Stations run rearward from a servo motor's mounting face. The shaft takes an 8.02 mm pinion stub, 16 mm long, from the front at −20.5, and must pass a 17 mm seal lip between 0 and 7.5. A 17 × 35 × 10 bearing at 9.5 to 19.5 locates it both ways, with a 17 × 1 circlip in front. Behind follow the magnet core with its end rings (bore 15.05 mm, 27 to 75, key 2.95 mm wide), a pressed brake hub (bore 12.5 mm, 80.5 to 89.5), a 10 × 26 × 8 bearing at 114.5, and a resolver rotor (bore 8 mm, 127 to 143, with a flat 3.51 mm from the axis in its rear 7 mm). An M4 bolt clamps the rotor through a loose sleeve (bore 10.1 mm, 122.5 to 127) against the rear bearing's inner ring. The flat must line up with the key. The pinion brings 628 N across the shaft at −27.75, 213 N along it and 2.4 N m, all reversing, at up to 6,000 rpm in oil. Yearly number: 4,000.

Everything behind the front bearing goes on from the rear, so the diameters fall that way: 20.5 mm shoulder, 15, 12.53, 10 and 7.98 mm. The shaft is turned from tempered 42CrMo4 bar, and its seats are ground.

Bending is worst near the front end of the 15 mm seat: the rear bearing's 255 N × 91.5 mm gives 70 MPa at the shoulder, and slightly more where the keyway starts. The 14 mm collar leaves a 3 mm wall round the pinion's 8 mm socket.

The seal's track is hardened, and ground to 16.97 mm, so the bearing slides over it without marking it. The nose in front leads in the lip: its taper starts at 14.9 mm, the usual size for a 17 mm seal, and runs 3 mm, from −8 to −5. A start at 16 mm would not be enough: the unstretched lip can be smaller, and the nose's edge would then cut it.

The keyway is 1.2 mm deep. Its floor lies just above the hub's seat, so that seat stays whole. Keyway and resolver flat are milled in one holding, which keeps them in line. The shaft ends 0.5 mm inside the resolver, so the bolt clamps the rotor and not the shaft's end.

The model, in OpenSCAD:

```openscad
// Shaft.

$fn = 96;
eps = 0.01;

M4 = 4;
M4_CORE = 3.3;
LEAD_IN = 0.5;
HOUSING_AT = 12;
HOUSING_L = 105.5;
FRONT_BEARING = [17, 35, 10, 22.8];  // 6003 C3
REAR_BEARING = [10, 26, 8, 15.1];  // 6000 C3
FRONT_BEARING_AT = 9.5;
CLAMP_AT = FRONT_BEARING_AT + FRONT_BEARING[2];
CIRCLIP_GROOVE = 16.2;
CIRCLIP_SLOT = 1.1;
PINION_TIP = -35;
TEETH_L = 14.5;
STUB_D = 8;
STUB_L = 16;
SHEET = 0.35;
SHEETS = 120;
STACK = SHEET * SHEETS;
STACK_AT = 30;
CORE_BORE = 15;
KEY_W = 3;
KEY_DEEP = 1.2;
BALANCE_T = 3;
SHIELD_SPIGOT = 5;
SHIELD_T = 15.5;
SHIELD_AT = HOUSING_AT + HOUSING_L - SHIELD_SPIGOT;
REAR_BEARING_AT = SHIELD_AT + 2;
BRAKE_L = 17.5;
BRAKE_AT = SHIELD_AT - BRAKE_L;
BRAKE_GAP = 0.2;
ARMATURE_T = 3.8;
ARMATURE_AT = BRAKE_AT - BRAKE_GAP - ARMATURE_T;
HUB_BORE = 12.5;
HUB_L = 9;
HUB_PRESS = 0.03;
HUB_AT = ARMATURE_AT - 1.5 - HUB_L;
RESOLVER_L = 16;
RESOLVER_BORE = 8;
RESOLVER_AT = SHIELD_AT + SHIELD_T - 1;
// in line with the keyway, it clocks the resolver to the magnets
RESOLVER_FLAT = 3.5;
RESOLVER_FLAT_L = 8;
RESOLVER_PLAY = 0.02;
COLLAR_D = 14;
COLLAR_END = PINION_TIP + TEETH_L;
// starts under the seal's unstretched lip, so that its edge can't cut it
NOSE_AT = -8;
NOSE_D = 14.9;
NOSE_L = 3;
TRACK_D = 16.97;  // within 17 h9 for the seal, but kept under 16.99, so that the bearing slides over the track without marking it
SHOULDER_D = 20.5;
CORE_SEAT = [STACK_AT - BALANCE_T, STACK_AT + STACK + BALANCE_T + 0.5];
SHAFT_END = RESOLVER_AT + RESOLVER_L - 0.5;
BOLT_TAP_DEEP = 10;
BOLT_DRILL_DEEP = 12.5;

// A closed outline of [diameter, z] corners, revolved about z.
module half_section(points) {
    rotate_extrude()
        polygon([for (p = points) [p[0] / 2, p[1]]]);
}

module ring(bore, outside, length) {
    linear_extrude(length)
        difference() {
            circle(d = outside);
            circle(d = bore);
        }
}

// A blind thread that runs down from z = 0, with its countersink, its core hole and the drill's point.
module tapped_hole(d, core, tapped, drilled, sink) {
    half_section([
        [0, eps],
        [d + 2 * (sink + eps * tan(30)), eps],
        [d, -sink / tan(30)],
        [d, -tapped],
        [core, -tapped],
        [core, -drilled],
        [0, -drilled - core / 2 / tan(70)]
    ]);
}

// k5
JOURNAL_D = FRONT_BEARING[0] + 0.005;
REAR_JOURNAL_D = REAR_BEARING[0] + 0.004;
NECK_D = CORE_BORE - 0.2;
HUB_NECK_D = HUB_BORE - 0.2;
RESOLVER_SEAT_D = RESOLVER_BORE - RESOLVER_PLAY;
KEYWAY = [STACK_AT - 0.2, HUB_AT + 0.5];  // centres of its round ends
TRACK_END = FRONT_BEARING_AT - CIRCLIP_SLOT / 2;
STUB_HOLE_DEEP = STUB_L + 2.5;
SHAFT_FRONT = [
    [COLLAR_D - 2 * LEAD_IN, COLLAR_END],
    [COLLAR_D, COLLAR_END + LEAD_IN],
    [COLLAR_D, NOSE_AT],
    [NOSE_D, NOSE_AT],
    [TRACK_D, NOSE_AT + NOSE_L],
    [TRACK_D, TRACK_END],
    [JOURNAL_D, TRACK_END],
    [JOURNAL_D, CLAMP_AT],
    [SHOULDER_D, CLAMP_AT]
];
SHAFT_REAR = [
    [SHOULDER_D, CORE_SEAT[0]],
    [CORE_BORE, CORE_SEAT[0]],
    [CORE_BORE, CORE_SEAT[1]],
    [NECK_D, CORE_SEAT[1] + LEAD_IN],
    [NECK_D, HUB_AT],
    [HUB_BORE + HUB_PRESS, HUB_AT],
    [HUB_BORE + HUB_PRESS, HUB_AT + HUB_L],
    [HUB_NECK_D, HUB_AT + HUB_L + LEAD_IN],
    [HUB_NECK_D, REAR_BEARING_AT],
    [REAR_JOURNAL_D, REAR_BEARING_AT],
    [REAR_JOURNAL_D, RESOLVER_AT - 1.5],
    [REAR_JOURNAL_D - 0.6, RESOLVER_AT - 0.7],
    [RESOLVER_SEAT_D, RESOLVER_AT - 0.7],
    [RESOLVER_SEAT_D, SHAFT_END - LEAD_IN],
    [RESOLVER_SEAT_D - 2 * LEAD_IN, SHAFT_END]
];

difference() {
    half_section(concat([[0, COLLAR_END]], SHAFT_FRONT, SHAFT_REAR, [[0, SHAFT_END]]));

    // circlip groove
    translate([0, 0, FRONT_BEARING_AT - CIRCLIP_SLOT])
        ring(CIRCLIP_GROOVE, SHOULDER_D, CIRCLIP_SLOT);

    // seat of the pinion's stub
    half_section([
        [0, COLLAR_END - eps],
        [STUB_D + 0.6 + 2 * eps, COLLAR_END - eps],
        [STUB_D, COLLAR_END + 0.3],
        [STUB_D, COLLAR_END + STUB_L + 1],
        [STUB_D - 0.2, COLLAR_END + STUB_L + 1],
        [STUB_D - 0.2, COLLAR_END + STUB_HOLE_DEEP],
        [0, COLLAR_END + STUB_HOLE_DEEP + (STUB_D - 0.2) / 2 / tan(70)]
    ]);

    // keyway
    hull()
        for (z = KEYWAY)
            translate([CORE_BORE / 2 - KEY_DEEP, 0, z])
                rotate([0, 90, 0])
                    cylinder(d = KEY_W, h = 2 * KEY_DEEP);

    // resolver flat
    translate([RESOLVER_FLAT, -RESOLVER_BORE / 2, SHAFT_END - RESOLVER_FLAT_L])
        cube([RESOLVER_BORE, RESOLVER_BORE, RESOLVER_FLAT_L + eps]);

    // bolt thread
    translate([0, 0, SHAFT_END])
        tapped_hole(M4, M4_CORE, BOLT_TAP_DEEP, BOLT_DRILL_DEEP, 0.4);
}
```
